Near the lower end of a robot's vertical arm sits a buffer that ends the upward stroke. Design the block that holds it.

- The arm is a 60 mm wide aluminium tube with a 7 mm wall on this side. Only its outside can be reached, and the block comes off again when the arm is taken out of its guides.
- The buffer points up along the arm. It is 20 mm in diameter and 25 mm long, with an M6 stud of 10 mm.
- It must meet a dog that hangs from the head. From the arm's face the dog spans 4 to 28 mm. Sideways from the arm's centreline, seen from the head, it spans 13 mm on the right to 1 mm on the left.
- The buffer may not rub on the arm.
- The head's plate runs 28 mm from the arm's face.
- Peak force on the buffer: 1.4 kN, at 8 J a hit.
- 400 a year, in a moulding shop.

First comes the buffer's place. With its axis 14 mm above the arm it spans 4 to 24 mm, clear of the arm and fully within the dog's height. Moved 4 mm to the right of the centreline, it covers the dog's whole width of 14 mm.

The block is 42 mm long, 35 mm wide and 24 mm high, milled from 6061-T6 bar and anodised. It fits on the arm's face and stays under the head's plate. Four M5 screws on a 23 mm square go into threads in the 7 mm wall, from outside, so the block can be taken off with one key. Their counterbores are 8 mm deep: the heads lie 3 mm below the top, and screws 25 mm long go right through the wall.

The height follows from the buffer, which reaches 24 mm above the arm. On a block 20 mm high, the top 4 mm of its back would hang over the edge, which would cut into it at each hit. At 24 mm the whole back is carried, and 4 mm are left to the plate.

The force tips the block with 1.4 kN × 14 mm = 20 N·m, which four M5 screws take easily.

A 17 mm bore goes through the middle. The M6 thread for the buffer runs out into it, which leaves 13.5 mm of thread for a 10 mm stud and lets a tap pass right through.

CAD program (build123d, mm):

```python
"""Y stop. Stands on z = 0; its buffer points along +x."""

from build123d import *

X = Vector(1, 0, 0)
Z = Vector(0, 0, 1)
SIDES = (-1, 1)
CLEAR = {3: 3.4, 4: 4.5, 5: 5.5, 6: 6.6, 8: 9, 10: 11, 16: 18}
COUNTERBORE = {4: 8, 5: 9.5, 6: 11}
STOP_L, STOP_HOLES = 42, 23
Y_STOP_W, Y_STOP_H, Y_STOP_BORE, Y_BUFFER_SPOT = 35, 24, 17, (-4, 14)  # as high as the buffer reaches


def corners(length, width, a=0, b=0):
    return [(a + i * length / 2, b + j * width / 2) for i in SIDES for j in SIDES]


def facing(way, points):
    """Places on a face whose outward normal is way."""
    return [Plane(p, z_dir=way).location for p in points]


def turned(outline):
    """A solid of revolution about z from (radius, z) corners."""
    return Solid.revolve(Face(Wire.make_polygon([(r, 0, z) for r, z in outline])), 360, Axis.Z)


def sink(outline, way, points):
    with Locations(*facing(way, points)):
        add(turned([(0, 0), *outline, (0, outline[-1][1])] if outline[-1][0] else [(0, 0), *outline]), mode=Mode.SUBTRACT)


def drill(d, depth, way, points, lead_in=0):
    mouth = [(d / 2 + lead_in, 0), (d / 2, -lead_in)] if lead_in else [(d / 2, 0)]
    sink([*mouth, (d / 2, -depth)], way, points)


def counterbore(d, seat, depth, way, points):
    sink([(COUNTERBORE[d] / 2, 0), (COUNTERBORE[d] / 2, -seat), (CLEAR[d] / 2, -seat), (CLEAR[d] / 2, -depth)], way, points)


with BuildPart() as part:
    with BuildSketch():
        RectangleRounded(STOP_L, Y_STOP_W, 3)
        Circle(Y_STOP_BORE / 2, mode=Mode.SUBTRACT)
    extrude(amount=Y_STOP_H)
    counterbore(5, 8, Y_STOP_H, Z, [(x, y, Y_STOP_H) for x, y in corners(STOP_HOLES, STOP_HOLES)])
    drill(6, STOP_L / 2, X, [(STOP_L / 2, *Y_BUFFER_SPOT)])

result = part.part
```
